Small bracket, large number: eight per robot, 80,000 a year. It ties the lower edge of a plastic end panel to the chassis.

The panel has level screw bosses whose flat ends face inward. Take such an end as x = 0, inward negative, and the chassis ledge as z = 0. The boss's middle is at z 18 mm and takes a 3.5 mm tapping screw, driven from inside. The ledge has an M6 thread at x −19 mm, with a landing 18 mm across, and its screw is driven from above.

The panel arrives with its brackets already on it and is then slid onto the ledges from outside, four at a time. Moulding and casting can differ by a few tenths. The panel's upper edge is held elsewhere, so each bracket carries only part of the panel and its sensors, with jolts from the floor.

Two faces at right angles and two screws call for an angle. At 80,000 a year it comes from a progressive die: 2 mm galvanised strip, 20 mm wide, bent once.

The foot is 30 mm long, with its hole 19 mm from the boss. The upright is 27 mm high, with its hole at 18 mm. An M6 head on the foot reaches 8 mm up, so a screwdriver for the tapping screw passes over it.

Four brackets must find four threads at once. The foot's hole is therefore 7 mm for M6 and the upright's 4.5 mm for the 3.5 mm screw, which gives 0.5 mm each way in both planes. The screws' heads still cover the holes.

The load is small. The 2 mm thickness keeps the angle from bending when the panel is handled with the brackets on it.

CAD program (CadQuery, mm):

```python
"""Panel bracket."""

import cadquery as cq

BRACKET_SCREW_Z = 119
LEDGE_Z = 101
BRACKET_W, BRACKET_T, BRACKET_FOOT, BRACKET_HOLE, BRACKET_H, BRACKET_HOLE_DS = 20, 2, 30, 19, 27, (7, 4.5)


def folded(foot, height, thickness, width):
    """A strip bent in x and z; the inside radius is one thickness."""
    return (
        cq.Workplane("XZ")
        .polyline([
            (-foot, 0),
            (0, 0),
            (0, height),
            (-thickness, height),
            (-thickness, thickness),
            (-foot, thickness),
        ])
        .close()
        .extrude(width / 2, both=True)
        .edges(cq.selectors.NearestToPointSelector((0, 0, 0)))
        .fillet(2 * thickness)
        .edges(cq.selectors.NearestToPointSelector((-thickness, 0, thickness)))
        .fillet(thickness)
    )


foot_hole = (
    cq.Workplane("XY", origin=(-BRACKET_HOLE, 0, 0))
    .circle(BRACKET_HOLE_DS[0] / 2)
    .extrude(5, both=True)
)
screw_hole = (
    cq.Workplane("YZ", origin=(0, 0, BRACKET_SCREW_Z - LEDGE_Z))
    .circle(BRACKET_HOLE_DS[1] / 2)
    .extrude(5, both=True)
)

result = folded(BRACKET_FOOT, BRACKET_H, BRACKET_T, BRACKET_W).cut(foot_hole).cut(screw_hole)
```
